- Joins a foot's spring leaf to the adjustable ankle joint of an artificial leg.
- Datum: centre of the joint's ball surface, z up, y forward.
- Above: a receiver with a hollow seat of 28 mm radius, touching from 15.5 to 18 mm off the axis. Its four M8 screws press at z = 31.5 on four faces that lean in 14° downward. These faces are 17.5 mm apart at the top, z = 36.5. The receiver can be set up to 7° off upright each way.
- Below: the leaf's flat top at z = 13, 42 mm wide and flat as far as y = 20.8. It is 6.5 mm thick and has 6.6 mm holes at y = ±11 for M6 x 14 screws from below.
- Bending: 160 Nm forward at each step, 240 Nm now and then, with 1450 N down.
- Sweat and damp. Low weight and price both count.
- Yearly need: 4,000.

Screw tips press on small faces at every step, so this is alloy steel; titanium would be lighter but dearer. Bare, this steel would rust in sweat, so the finished part is nickel-plated. Dome and stub are turned, and the four faces are milled. Each face ends in a 2 mm radius at its root, where the section is only 13.4 mm across.

The base is 46 mm in diameter, to spread the tilt over the leaf. At 240 Nm it tips about the end of the leaf's flat. After the 1450 N is counted, 210 Nm remains, and the rear screw takes about 6 kN, within what an M6 of class 8.8 carries. The screws reach 7.5 mm into threads 9.1 mm deep. The drilled holes stop under the dome's surface, so the seat stays whole.

Two pockets, 15 mm across and 5.5 mm deep, sit beside the screws and take out about 18 g. They leave a 7 mm web between them and 4.5 mm to the rim.

The model, in build123d:

```python
"""Foot adapter."""

import math
from build123d import *

DOME_R = 28  # heights count from the dome's centre
DOME_BASE, PYRAMID_ROOT, PYRAMID_TOP = 18.5, 26.6, 36.5
PYRAMID_FLATS, PYRAMID_D, PYRAMID_ANGLE, PYRAMID_FILLET = 17.5, 20, 14, 2
PYRAMID_NECK = PYRAMID_FLATS / 2 - (PYRAMID_TOP - PYRAMID_ROOT) * math.tan(math.radians(PYRAMID_ANGLE))
LOWER_DOME = (0, 0, 63.5)  # the dome's centre; this and LEAF_Z, the leaf's underside, count from the ground
LEAF_Z = 70
LEAF_ROOT = 6.5
ADAPTER_BOLT = 11
ADAPTER_D = 46
ADAPTER_THREAD = 9.1
ADAPTER_POCKET = (15, 5.5)  # two lighten its base


def way(degrees):
    return Vector(math.cos(math.radians(degrees)), math.sin(math.radians(degrees)))


def rounded(points, closed=True):
    """A wire through corners (x, y) or (x, y, radius)."""
    spots, runs = [Vector(*p[:2]) for p in points], []
    for k, (p, at) in enumerate(zip(points, spots)):
        if len(p) < 3 or not p[2]:
            runs.append((at,))
            continue
        a, b = (spots[k - 1] - at).normalized(), (spots[(k + 1) % len(spots)] - at).normalized()
        half = math.radians(a.get_angle(b)) / 2
        runs.append((at + a * (p[2] / math.tan(half)), at + (a + b).normalized() * (p[2] / math.sin(half) - p[2]), at + b * (p[2] / math.tan(half))))
    edges = []
    for k, run in enumerate(runs):
        if len(run) == 3:
            edges.append(Edge.make_three_point_arc(*run))
        onward = runs[(k + 1) % len(runs)][0]
        if (closed or k < len(runs) - 1) and (onward - run[-1]).length > 1e-6:
            edges.append(Edge.make_line(run[-1], onward))
    return Wire(edges)


def prism(points, plane, reach=200):
    """A rounded outline, extruded to both sides of its plane."""
    return Solid.extrude(plane.offset(-reach) * Face(rounded(points)), plane.z_dir * 2 * reach)


def turned(profile):
    """A profile of (radius, z) revolved about z."""
    return Solid.revolve(Plane.XZ * Face(rounded(profile)), 360, Axis.Z)


def drilling(at, along, d, depth, thread=0, thread_depth=0, point=118):
    """A drilled hole with its point; a thread is drawn at its major diameter."""
    mouth = [(thread / 2, 0), (thread / 2, thread_depth), (d / 2, thread_depth)] if thread else [(d / 2, 0)]
    return Plane(at, z_dir=along) * turned([(0, 0), *mouth, (d / 2, depth), (0, depth + d / 2 / math.tan(math.radians(point / 2)))])


def dome(r):
    """The dome's height at a radius, or its radius at a height."""
    return math.sqrt(DOME_R ** 2 - r ** 2)


def dome_corner(r0, r1):
    """The corner whose rounding is the dome's arc between two radii."""
    a, b = math.asin(r0 / DOME_R), math.asin(r1 / DOME_R)
    far = DOME_R / math.cos((b - a) / 2)
    return far * math.sin((a + b) / 2), far * math.cos((a + b) / 2), DOME_R


def dome_flank(r):
    """The dome's profile from its base up to a radius."""
    return [(dome(DOME_BASE), DOME_BASE), dome_corner(r, dome(DOME_BASE)), (r, dome(r))]


STUB = [(PYRAMID_D / 2, PYRAMID_TOP - 0.5), (PYRAMID_D / 2 - 0.5, PYRAMID_TOP), (0, PYRAMID_TOP)]
ADAPTER_BASE = LEAF_Z + LEAF_ROOT - LOWER_DOME[2]
ADAPTER = [(0, ADAPTER_BASE), (ADAPTER_D / 2 - 0.5, ADAPTER_BASE), (ADAPTER_D / 2, ADAPTER_BASE + 0.5), (ADAPTER_D / 2, DOME_BASE - 0.5), (ADAPTER_D / 2 - 0.5, DOME_BASE),
           *dome_flank(PYRAMID_D / 2), *STUB]


def pyramid(profile):
    """The male half of a modular joint: a turned stub with four undercut faces, rounded at their roots."""
    run_out = Vector(PYRAMID_NECK, PYRAMID_ROOT) + way(-PYRAMID_ANGLE) * 10
    with BuildPart() as part:
        add(lathe_part(profile))
        with PolarLocations(0, 4):
            add(prism([(PYRAMID_NECK, PYRAMID_ROOT, PYRAMID_FILLET), (run_out.X, run_out.Y), (run_out.X, PYRAMID_TOP), (PYRAMID_FLATS / 2, PYRAMID_TOP)], Plane.XZ, 15), mode=Mode.SUBTRACT)
    return part.part


def lathe_part(profile):
    with BuildPart() as part:
        with BuildSketch(Plane.XZ):
            add(Face(rounded(profile)))
        revolve(axis=Axis.Z)
    return part.part


with BuildPart() as part:
    add(pyramid(ADAPTER))
    for side in (-1, 1):
        add(drilling((0, side * ADAPTER_BOLT, ADAPTER_BASE), (0, 0, 1), 5, ADAPTER_THREAD + 1.6, 6, ADAPTER_THREAD, 140), mode=Mode.SUBTRACT)
        add(drilling((side * ADAPTER_BOLT, 0, ADAPTER_BASE), (0, 0, 1), *ADAPTER_POCKET, point=140), mode=Mode.SUBTRACT)

result = part.part
```
